This cover closes the sensor space of a servo motor and carries a 0.3 kg encoder on its outside. Sizes run rearward from its joint with the rear shield; seen from behind, angles count from the right, 90° up.

- Rear shield: bore 80 mm, 5.5 mm deep, with an O-ring; four M4 × 10 screws at (±23.5, ±39.5) mm. There the shield is 90.9 mm square with 16 mm corner recesses, but its top is cut flat 45.2 mm above the axis.
- Encoder face at 23 mm: spigot 50 × 4 mm, sealed by an O-ring of 1.5 mm cord; three clamps with M3 screws at radius 33 mm, at 90°, 210° and 330°.
- Inside, a coupling 15 mm across turns on the axis. A key must reach its clamp screw from the right, at 14.5 mm, 5 mm above the axis, with the cover in place. That way must close watertight with an M4 plug.
- Wires loop inside, out to radius 36 mm.
- IP64, up to 100 °C.
- Quantity: 5,000 a year.

The cover is a shallow cup with two concentric fits, so I cast it in A380 and turn the register and the encoder seat in one chucking.

The inside is cored to 77 mm at the mouth, which leaves the wires their room. The rear wall is 4 mm thick. That is too thin for the clamp screws, so three bosses inside it give 7 mm of thread.

The cover screws are sunk in pockets 7.5 mm across, with their heads seated only 3.5 mm from the joint. That is why 10 mm screws are long enough.

On the right side an M4 hole leads to the coupling screw. Its 8.5 mm counterbore gives the plug's washer a flat seat below the surface. The outline is 90.8 mm square at the joint, so it stays just inside the shield's at both sides and below. On top it reaches 45.4 mm above the axis and stands 0.2 mm proud of the shield's flat, a small step that touches no fit or seal. The side lobes are cored to save metal.

The part in build123d (millimetres):

```python
"""Rear cover."""

import math
from functools import cache
from build123d import *

WIDTH = 92
FLAT_W, FLAT_R, RECESS_R = 60, 2.5, 3.5
FRONT_L, HOUSING_L, REAR_L, COVER_L = 25, 119, 38, 23
HOUSING_X = FRONT_L
REAR_X = HOUSING_X + HOUSING_L
COVER_X = REAR_X + REAR_L
DRAFT, RIB_DRAFT, CORE_DRAFT, CAST_R = 0.8, 3, 1.8, 0.6
STOCK, LEAD_IN = 0.5, 0.5
REGISTER_D, REGISTER_L, REGISTER_PLAY = 82, 5, 0.04
GLAND_DEEP = 1.15
GLAND_L = 2
LOBE_INSIDE = REGISTER_D / 2 + GLAND_DEEP + 0.2
LOBE_WALL = 2
LOBE_R = 1.9
LOBE_RIB = 2
PITCH = {2.5: 0.45, 3: 0.5, 4: 0.7, 5: 0.8, 6: 1}
COVER_INSET = 0.6
COVER_REGISTER_D, COVER_CAVITY_D, COVER_WALL_T = 80, 77, 4
COVER_SCREW_AT, COVER_SCREW_X, COVER_HOLE_D, COVER_POCKET_D = (23.5, 39.5), 185.5, 4.5, 7.5
ENCODER_SPIGOT_D = 50
CLAMP_R = 33
CLAMP_TURNS = (90, 210, 330)
COUPLING_L = 19
COUPLING_HUB_L = 6
COUPLING_X = 180.5
COUPLING_SCREW_R = 5
ACCESS_X, ACCESS_THREAD = COUPLING_X + COUPLING_L - COUPLING_HUB_L / 2, 4
CLAMP_THREAD_L, ACCESS_POCKET_D, ACCESS_SEAT, ACCESS_DEEP = 7, 8.5, 3.5, 12


def polar(r, turn):
    return r * math.cos(math.radians(turn)), r * math.sin(math.radians(turn))


def four(u, v):
    """A place mirrored into all four quarters."""
    return [(u, v), (-u, v), (-u, -v), (u, -v)]


def outline(*corners, plane=Plane.XY):
    """A polygon through corners (u, v) or (u, v, radius)."""
    with BuildSketch(plane) as sketch:
        Polygon(*[c[:2] for c in corners], align=None)
        for u, v, radius in (c for c in corners if len(c) == 3):
            fillet(sketch.vertices().sort_by_distance((u, v, 0))[0], radius)
    return sketch.sketch


def half(*corners):
    """Half the section of a round piece: corners (radius, z)."""
    return outline(*corners, plane=Plane.XZ)


def drill_point(d):
    return d / 2 / math.tan(math.radians(59))


def drill_depth(thread, depth):
    """Full depth of the tap drill under a blind thread."""
    return depth + 3 * PITCH[thread]


def tapped(thread, depth):
    """The room of a blind tapped hole, from the origin down Z."""
    core, bottom = thread - PITCH[thread], drill_depth(thread, depth)
    with BuildPart() as part:
        revolve(half((0, 0), (thread / 2, 0), (thread / 2, -depth), (core / 2, -depth), (core / 2, -bottom), (0, -bottom - drill_point(core))), Axis.Z)
    return part.part


def slope(length, angle=CORE_DRAFT):
    return abs(length) * math.tan(math.radians(angle))


def drafted(d, z0, z1, angle=CORE_DRAFT):
    """A boss or core pin, d across at z0 and narrowing toward z1."""
    with BuildPart() as part:
        revolve(half((0, z0), (d / 2, z0), (d / 2 - slope(z1 - z0, angle), z1), (0, z1)), Axis.Z)
    return part.part


def body_corners(inset=0):
    """The cross-shaped outline that housing, shields and cover share."""
    a, b = WIDTH / 2 - inset, FLAT_W / 2 - inset
    corners = [(a, b, FLAT_R), (b, b, RECESS_R), (b, a, FLAT_R)]
    for _ in range(3):
        corners += [(-v, u, r) for u, v, r in corners[-3:]]
    return corners


def lobe_cores(z0, z1, inside, turns, inset=0):
    """Cores that hollow the two lobes of each side that faces one of turns, outside the radius inside, from their mouths at z0 to z1."""
    out, across = WIDTH / 2 - LOBE_WALL - inset, FLAT_W / 2 - LOBE_WALL - inset
    with BuildSketch(Plane.XY.offset(z0)) as mouth:
        Rectangle(out, across, align=Align.MIN)
        Circle(inside, mode=Mode.SUBTRACT)
        Rectangle(WIDTH, LOBE_RIB, align=Align.MIN, mode=Mode.SUBTRACT)
        offset(amount=-LOBE_R)
        offset(amount=LOBE_R)
    with BuildPart() as core:
        extrude(mouth.sketch.face() if z1 > z0 else -mouth.sketch.face(), abs(z1 - z0), taper=CORE_DRAFT)
        fillet(core.edges().group_by(Axis.Z)[-1 if z1 > z0 else 0], CAST_R)
        mirror(about=Plane.XZ)
    return [Rot(0, 0, turn) * core.part for turn in turns]


def cast_spigot(d, face, end):
    """A spigot as cast: stock, draft and a radius at its root."""
    r, stock = d / 2 + STOCK, math.copysign(STOCK, end - face)
    return half((0, face), (r + 1.2, face), (r + 1.2, face + stock), (r, face + stock, 0.8), (r - slope(end - face), end + stock), (0, end + stock))


def spigot_path(d, face, end):
    """A turned spigot, from its lead-in to the joint face."""
    return [(d / 2 - LEAD_IN, end), (d / 2, end - math.copysign(LEAD_IN, end - face)), (d / 2, face)]


def spigot_cut(d, face, end):
    """What turning takes off a cast joint face and its spigot."""
    inside, beyond = d / 2 - 8, end + math.copysign(1, end - face)
    return half(*spigot_path(d, face, end), (WIDTH, face), (WIDTH, beyond), (inside, beyond), (inside, end))


def register_path(d, face, way):
    """A bored register with its O-ring step, from the mouth inward."""
    r, step = d / 2, d / 2 + GLAND_DEEP
    return [(step + 0.3, face), (step, face + way * 0.3), (step, face + way * GLAND_L), (r, face + way * GLAND_L), (r, face + way * (REGISTER_L + 0.5))]


def register_cut(d, face, way):
    path = register_path(d, face, way)
    return half((0, face), *path, (0, path[-1][1]))


COVER_SEAT_Z = COVER_SCREW_X - COVER_X


@cache
def cover_casting():
    front, top, floor = -REGISTER_L - STOCK, COVER_L + STOCK, COVER_L - COVER_WALL_T
    cavity, seat = COVER_CAVITY_D / 2, ENCODER_SPIGOT_D / 2 - 0.3
    with BuildPart() as part:
        extrude(outline(*body_corners(COVER_INSET), plane=Plane.XY.offset(-STOCK)), COVER_L + 2 * STOCK, taper=DRAFT)
        revolve(cast_spigot(COVER_REGISTER_D, 0, -REGISTER_L), Axis.Z)
        revolve(half((0, front), (cavity, front), (cavity - slope(floor - front), floor, 1), (seat, floor), (seat - 0.4, top), (0, top)), Axis.Z, mode=Mode.SUBTRACT)
        with Locations(*[polar(CLAMP_R, a) for a in CLAMP_TURNS]):
            add(drafted(6.6, floor + 1, floor - 7, RIB_DRAFT))
        fillet(part.edges(Select.NEW), CAST_R)
        add(lobe_cores(-STOCK, floor + 1, LOBE_INSIDE - 1, (0, 180), COVER_INSET), mode=Mode.SUBTRACT)
        add(lobe_cores(top, COVER_SEAT_Z + STOCK, cavity + LOBE_WALL, (90, 270), COVER_INSET + 0.3), mode=Mode.SUBTRACT)
        with Locations(*four(*COVER_SCREW_AT)):
            add(drafted(4.1, -STOCK, COVER_SEAT_Z + STOCK), mode=Mode.SUBTRACT)
    return part.part


with BuildPart() as part:
    add(cover_casting())
    revolve(spigot_cut(COVER_REGISTER_D - REGISTER_PLAY, 0, -REGISTER_L), Axis.Z, mode=Mode.SUBTRACT)
    split(bisect_by=Plane.XY.offset(COVER_L), keep=Keep.BOTTOM)
    revolve(register_cut(ENCODER_SPIGOT_D, COVER_L, -1), Axis.Z, mode=Mode.SUBTRACT)
    with Locations(*[(u, v, COVER_L) for u, v in four(*COVER_SCREW_AT)]):
        CounterBoreHole(COVER_HOLE_D / 2, COVER_POCKET_D / 2, COVER_L - COVER_SEAT_Z)
    with Locations(*[(*polar(CLAMP_R, a), COVER_L) for a in CLAMP_TURNS]):
        add(tapped(3, CLAMP_THREAD_L), mode=Mode.SUBTRACT)
    # Way for the key to the coupling's rear clamp screw
    with Locations(Plane.YZ.offset(WIDTH / 2) * Pos(COUPLING_SCREW_R, ACCESS_X - COVER_X)):
        CounterBoreHole(ACCESS_THREAD / 2, ACCESS_POCKET_D / 2, ACCESS_SEAT, ACCESS_DEEP)

result = part.part
```
